Inside a robot's forearm a shaft carries the drive for the wrist's roll from a gear at the elbow to a reducer at the front. Positions are millimetres from the elbow's axis.

- Rear gear: 50 mm bore, from 235 to 305.
- Front gear: 50 mm bore, from 930 to 960.
- Two 6010 ball bearings (50 mm bore, 16 wide), at 305 to 321 and 914 to 930.
- A second shaft, 36 mm in diameter, turns inside at another speed.
- The forearm is 124 mm wide inside at its narrowest between the bearings, but only 72 mm right beside them.
- Peak torque 71 N m, reversing; about 1,240 rpm.
- Dry between the bearings.
- 1,200 needed a year.

Another shaft runs through the middle, so this is a tube from the start. Drawn 42CrMo4 tube, 56 outside and 40 inside, needs no boring and leaves 2 mm all round the inner shaft.

Only the ends are turned, to 50.012 mm for bearings and gears. The full 56 mm between them makes the shoulders, at 321 and 914, against which the bearings sit. The tube itself ends at 240 and 958, just inside both gears.

Torque goes through parallel keys 8 mm wide, 40 long at the rear and 22 at the front. The short one sees 71 / 0.025 = 2.8 kN on 14 × 2 mm of flank, about 100 MPa. The key seats leave 2 mm of wall. Even if the whole ring were that thin, the torsion would be only 13 MPa.

Between its bearings so stiff a tube whirls at more than ten times its running speed, so it needs no support midway.

CAD program (CadQuery, mm):

```python
"""J4 drive tube."""

import cadquery as cq

EDGE = 0.5  # chamfer of turned edges
TIGHT = 0.012  # m5 or N7, under the ring of a bearing that turns
BEARINGS = {"6010": (50, 80, 16)}
TUBE_BEARINGS = (305, 914)
J4_TUBE = (56, 40)


def key_seat(shaft, z, width, height, length):
    """A parallel key, DIN 6885, on the +x side of a shaft."""
    floor = shaft / 2 - 0.6 * height
    plane = cq.Plane(origin=(floor, 0, z), xDir=(0, 0, 1), normal=(1, 0, 0))
    return cq.Workplane(plane).slot2D(length, width).extrude(height)


J4_TUBE_KEYS = (50, 272, 8, 5, 40), (50, 944, 8, 5, 22)

bottom, top = 240, 958
lower, upper = TUBE_BEARINGS[0] + BEARINGS["6010"][2], TUBE_BEARINGS[1]
seat = (50 + TIGHT) / 2
outer, inner = J4_TUBE[0] / 2, J4_TUBE[1] / 2

profile = [
    (seat - EDGE, bottom),
    (seat, bottom + EDGE),
    (seat, lower),
    (outer - EDGE, lower),
    (outer, lower + EDGE),
    (outer, upper - EDGE),
    (outer - EDGE, upper),
    (seat, upper),
    (seat, top - EDGE),
    (seat - EDGE, top),
    (inner + EDGE, top),
    (inner, top - EDGE),
    (inner, bottom + EDGE),
    (inner + EDGE, bottom),
]

shaft = cq.Workplane("XZ").polyline(profile).close().revolve(360, (0, 0, 0), (0, 1, 0))
for key in J4_TUBE_KEYS:
    shaft = shaft.cut(key_seat(*key))

result = shaft
```
